Please design the small wheel of a belt stage between a motor and a gearbox in an exoskeleton joint. It needs 22 teeth for an HTD 5M belt, 9 mm wide, and carries 1.4 N m at peak, reversing at every step.

Measure heights from the top of the shaft bearing's inner ring, which is 8 mm in bore and about 10.5 mm across its land. The wheel rests on that ring. A fixed cap round it reaches height 1, with a 13 mm hole. The belt runs from 3 to 12. The shaft is 7.98 mm and has a flat, 3.5 mm from its axis, from 8.5 to 18.5.

The large wheel guides the belt's upper edge; yours must guide the lower one. A fence for the motor leads stands 21 mm from the axis. Dry, closed housing; 240 a year.

The belt pulls only 1.4 / 0.0175 = 80 N, so weight and wear decide: 7075-T6, turned, with the grooves milled afterwards.

There is one flange, below the belt. The upper end stays open, so a small cutter can run the full 11.5 mm of the teeth. The grooves follow ISO 13050, 2.16 mm deep with a 1.56 mm bottom radius, on a tip diameter of 33.87 mm. The flange is 39 mm across and clears the fence by 1.5 mm.

A 10.5 mm collar rests on the bearing's inner ring alone and lifts the flange 0.5 mm clear of the cap.

An M3 set screw at height 10.5 meets the flat. It goes in through the bottom of a groove and sits below it, out of the belt's way. As the torque reverses, the bore is also bonded to the shaft.

The part in FreeCAD (millimetres):

```python
"""Motor pulley. The top of the bearing's inner ring, height 0 in the brief, lies at Z = 54; Z points up."""

import math
import FreeCAD as App
import Part
from FreeCAD import Vector

B688 = (8, 16, 5)
TOP_BEARING_Z = 49
BELT_PITCH = 5
BELT_LAND = 0.57
MOTOR_TEETH = 22
GROOVE_R, GROOVE_DEPTH, GROOVE_FLANK, GROOVE_TIP_R = 1.56, 2.16, 7, 0.48  # ISO 13050 H5M
PULLEY_BORE = 8
PULLEY_LOW = 56.5
PULLEY_TOP = 68
SET_SCREW_Z = 64.5
UP = Vector(0, 0, 1)


def polar(r, angle):
    return Vector(r * math.cos(math.radians(angle)), r * math.sin(math.radians(angle)), 0)


def chamfered(profile):
    """The points (radius, 0, z) of a turned profile, given as (diameter, z) or (diameter, z, chamfer)."""
    points, corners = [], [Vector(p[0] / 2, 0, p[1]) for p in profile]
    for k, (p, here) in enumerate(zip(profile, corners)):
        if len(p) > 2:
            for other in (corners[k - 1], corners[(k + 1) % len(corners)]):
                way = other - here
                points.append(here + way * (p[2] / way.Length))
        else:
            points.append(here)
    return points


def turn(profile):
    """Revolves a turned profile about Z."""
    points = chamfered(profile)
    return Part.Face(Part.makePolygon(points + points[:1])).revolve(Vector(0, 0, 0), UP, 360)


def pitch_r(teeth):
    return teeth * BELT_PITCH / (2 * math.pi)


def tip_d(teeth):
    return round(2 * (pitch_r(teeth) - BELT_LAND), 2)


def groove_r(teeth):
    """Where the middle of a groove's round bottom lies."""
    return tip_d(teeth) / 2 - GROOVE_DEPTH + GROOVE_R


def set_screw_holes(teeth):
    way = Vector(-1, 0, 0)
    return [Part.makeCylinder(3.2 / 2, tip_d(teeth) / 2 - 11, Vector(tip_d(teeth) / 2, 0, SET_SCREW_Z), way),
            Part.makeCylinder(3 / 2, 7.5, Vector(11, 0, SET_SCREW_Z), way)]


MOTOR_PULLEY = [(PULLEY_BORE, TOP_BEARING_Z + B688[2], 0.3), (10.5, TOP_BEARING_Z + B688[2]), (10.5, PULLEY_LOW - 1), (39, PULLEY_LOW - 1), (39, PULLEY_LOW),
                (tip_d(MOTOR_TEETH), PULLEY_LOW), (tip_d(MOTOR_TEETH), PULLEY_TOP, 0.3), (PULLEY_BORE, PULLEY_TOP, 0.3)]


def toothed(teeth):
    """Round-bottomed grooves with open flanks, and rounded tips between them."""
    tip_r = tip_d(teeth) / 2
    middle = Vector(groove_r(teeth), 0, 0)
    along = polar(1, GROOVE_FLANK)
    across = polar(1, 90 + GROOVE_FLANK)
    root = middle + across * GROOVE_R

    # The tip rounding touches both the flank and the tip circle
    offset = across.dot(root) + GROOVE_TIP_R
    centre = across * offset + along * math.sqrt((tip_r - GROOVE_TIP_R) ** 2 - offset ** 2)
    outward = centre * (1 / centre.Length)
    flank_end = centre - across * GROOVE_TIP_R
    tip = outward * tip_r
    halfway = outward - across
    bulge = centre + halfway * (GROOVE_TIP_R / halfway.Length)

    def opposite(p):
        return Vector(p.x, -p.y, 0)

    step = 360 / teeth
    next_tip = polar(tip_r, step - math.degrees(math.atan2(tip.y, tip.x)))
    tooth = [
        Part.Arc(opposite(tip), opposite(bulge), opposite(flank_end)).toShape(),
        Part.LineSegment(opposite(flank_end), opposite(root)).toShape(),
        Part.Arc(opposite(root), middle - Vector(GROOVE_R, 0, 0), root).toShape(),
        Part.LineSegment(root, flank_end).toShape(),
        Part.Arc(flank_end, bulge, tip).toShape(),
        Part.Arc(tip, polar(tip_r, step / 2), next_tip).toShape(),
    ]
    edges = [e.rotated(Vector(0, 0, 0), UP, k * step) for k in range(teeth) for e in tooth]
    return Part.Face(Part.Wire(edges))


profile = MOTOR_PULLEY
teeth = MOTOR_TEETH
low = PULLEY_LOW
high = PULLEY_TOP

teeth_outline = toothed(teeth)
teeth_outline.translate(Vector(0, 0, low))
grooves = Part.makeCylinder(tip_d(teeth), high - low, Vector(0, 0, low))
grooves = grooves.cut(teeth_outline.extrude(Vector(0, 0, high - low)))

wheel = turn(profile).cut(grooves).removeSplitter()
for hole in set_screw_holes(teeth):
    wheel = wheel.cut(hole)

result = wheel.removeSplitter()
Part.show(result)
```
